An exoskeleton's right leg stands beside the wearer's shoe, and this plate under the shoe carries it from heel to ball. From the point below the ankle, forward and inboard positive, the ankle's block covers −98 to 18 mm by −16 to 40, with M4 screws at (−92, −10), (−92, 34), (−28, −9) and (11, 33). The shoe fills 50 to 170 mm inboard. Strap posts, 15 × 8 mm, stand at (−24.5, 174), (42, 46) and (42, 174), each on two M3 screws from below, 8 mm apart. A flexible leaf to the toe plate lies on top, with M3 screws 106.5 ahead, at 62, 94, 126 and 158 inboard; the foot bends 121 ahead. A rubber tread is glued underneath. At heel rise the straps lift the ankle's 800 N about the front edge. The plate gets wet and dirty, and 100 are needed each year.

A plate under a shoe has to be thin, so its plan does the work. I cut it by water jet from 5 mm 7075-T6, 210 mm long and 194 wide, ending 112 mm ahead of the ankle, just short of where the foot bends. A laser would melt the edge and leave fine cracks in this alloy, which could grow as the plate bends at every step.

At heel rise the bending moment is greatest where the front strap posts lift, 42 mm ahead of the ankle, and falls toward the front edge. A gusset runs diagonally from the block's nose to the shoe's outer edge and narrows with it. At the posts, 81 mm of metal remains beside the windows: 800 N × 42 mm / 338 mm³ = 99 MPa. The ankle also stands 110 mm beside the middle of the shoe, which twists the plate and adds to this. 7075-T6, which yields near 500 MPa, leaves room for both.

Five windows take out weight. They leave a solid band 36 mm wide across the foot at the ankle, and a 10 mm rail under the middle of the shoe. The post screws are countersunk, so that the tread lies flat. The finished plate is anodised before the tread is glued on, because bare 7075 pits in the wet beside steel screws.

The part in OpenSCAD (millimetres):

```openscad
// Right sole plate.

$fn = 180;

TREAD_T = 3;
SOLE_T = 5;
SOLE_X = [-85, 202];
SHOE_Y = [50, 170];
TAB_T = 8;
BLOCK_X = [-98, 18];
BLOCK_Y = [-16, 40];
BLOCK_SCREWS = [[-92, -10], [-92, 34], [-28, -9], [11, 33]];
TAB_SCREWS = [-4, 4];
GUSSET_X = 70;
SOLE_RAIL = 10;
SOLE_JOINT = [112, 130];  // the sole plate bears up to the ball of the foot, where a leaf bends
LEAF_SCREW = 5.5;
LEAF_PITCH = 32;
FOOT_STRAPS = [-24.5, 42];  // screws of the heel and instep straps
CLEARANCE_3 = 3.4;
CLEARANCE_4 = 4.5;

BLOCK_Z = TREAD_T + SOLE_T;
SOLE_Y = [SHOE_Y[0] - TAB_T, SHOE_Y[1] + TAB_T];
MIDDLE = (SHOE_Y[0] + SHOE_Y[1]) / 2;
HEEL_TABS = [[FOOT_STRAPS[0], 1], [FOOT_STRAPS[1], -1], [FOOT_STRAPS[1], 1]];  // x, side of the shoe
LEAF_SCREWS = [for (k = [-3, -1, 1, 3]) [SOLE_JOINT[0] - LEAF_SCREW, MIDDLE + k * LEAF_PITCH / 2]];
eps = 0.01;

function unit(v) = v / norm(v);

// The arc that rounds the corner at, between its neighbours before and after.
function corner_arc(before, at, after, radius) =
    let (
        a = unit(before - at),
        b = unit(after - at),
        centre = at + (a + b) * radius / abs(cross(a, b)),
        turn = atan2(-cross(a, b), -(a * b)),
        start = atan2(-a.y, -a.x) - 90 * sign(turn),
        steps = ceil($fn * abs(turn) / 360)
    )
    [for (i = [0 : steps]) centre + radius * [cos(start + turn * i / steps), sin(start + turn * i / steps)]];

// The face inside corners [x, y, radius].
module outline(corners) {
    n = len(corners);
    xy = [for (c = corners) [c[0], c[1]]];
    polygon([
        for (i = [0 : n - 1])
            each corner_arc(xy[(i + n - 1) % n], xy[i], xy[(i + 1) % n], corners[i][2])
    ]);
}

module holes(d, z0, z1, at) {
    for (p = at)
        translate([p.x, p.y, z0 - eps])
            cylinder(d = d, h = z1 - z0 + 2 * eps);
}

module countersinks(d, clearance, z0, z1, at) {
    size = (2.24 * d - clearance) / 2;
    holes(clearance, z0, z1, at);
    for (p = at)
        translate([p.x, p.y, z0 - eps])
            cylinder(r1 = clearance / 2 + size + eps, r2 = clearance / 2, h = size + eps);
}

module sole_outline() {
    outline([
        [BLOCK_X[0], BLOCK_Y[0], 5],
        [BLOCK_X[1], BLOCK_Y[0], 5],
        [GUSSET_X, SOLE_Y[0], 20],
        [SOLE_JOINT[0], SOLE_Y[0], 8],
        [SOLE_JOINT[0], SOLE_Y[1], 8],
        [SOLE_X[0], SOLE_Y[1], 40],
        [SOLE_X[0], BLOCK_Y[1], 6.5],
        [BLOCK_X[0], BLOCK_Y[1], 5]
    ]);
}

function post_places(tabs) =
    [for (t = tabs) [t[0], SHOE_Y[t[1] > 0 ? 1 : 0] + t[1] * TAB_T / 2]];

function post_screws(tabs) =
    [for (p = post_places(tabs), offset = TAB_SCREWS) [p.x + offset, p.y]];

// Two windows beside the rail under the middle of the shoe; corners gives the radii of their far corners.
module sole_windows(x, outer, corners) {
    inner = SOLE_Y[1] - SOLE_RAIL;
    for (i = [0, 1]) {
        near = MIDDLE + (i == 0 ? -1 : 1) * SOLE_RAIL / 2;
        edge = i == 0 ? outer : inner;
        outline([
            [x[0], near, 8],
            [x[1], near, 8],
            [x[1], edge, corners[i][1]],
            [x[0], edge, corners[i][0]]
        ]);
    }
}

module heel_windows() {
    sole_windows([SOLE_X[0] + SOLE_RAIL, -8], SHOE_Y[0] + 6, [[8, 12], [30, 12]]);
    sole_windows([28, SOLE_JOINT[0] - SOLE_RAIL], SHOE_Y[0] + 22, [[16, 8], [12, 8]]);
    outline([
        [BLOCK_X[0] + 12, BLOCK_Y[0] + 7, 8],
        [-36, BLOCK_Y[0] + 7, 8],
        [-36, BLOCK_Y[1] - 5, 8],
        [BLOCK_X[0] + 12, BLOCK_Y[1] - 5, 8]
    ]);
}

// At heel rise, or with the block over a stair's edge, it carries the whole leg.
module sole_plate() {
    difference() {
        translate([0, 0, TREAD_T])
            linear_extrude(SOLE_T)
                difference() {
                    sole_outline();
                    heel_windows();
                }
        countersinks(3, CLEARANCE_3, TREAD_T, BLOCK_Z, post_screws(HEEL_TABS));
        holes(CLEARANCE_4, TREAD_T, BLOCK_Z, BLOCK_SCREWS);
        holes(3, TREAD_T, BLOCK_Z, LEAF_SCREWS);
    }
}

sole_plate();
```
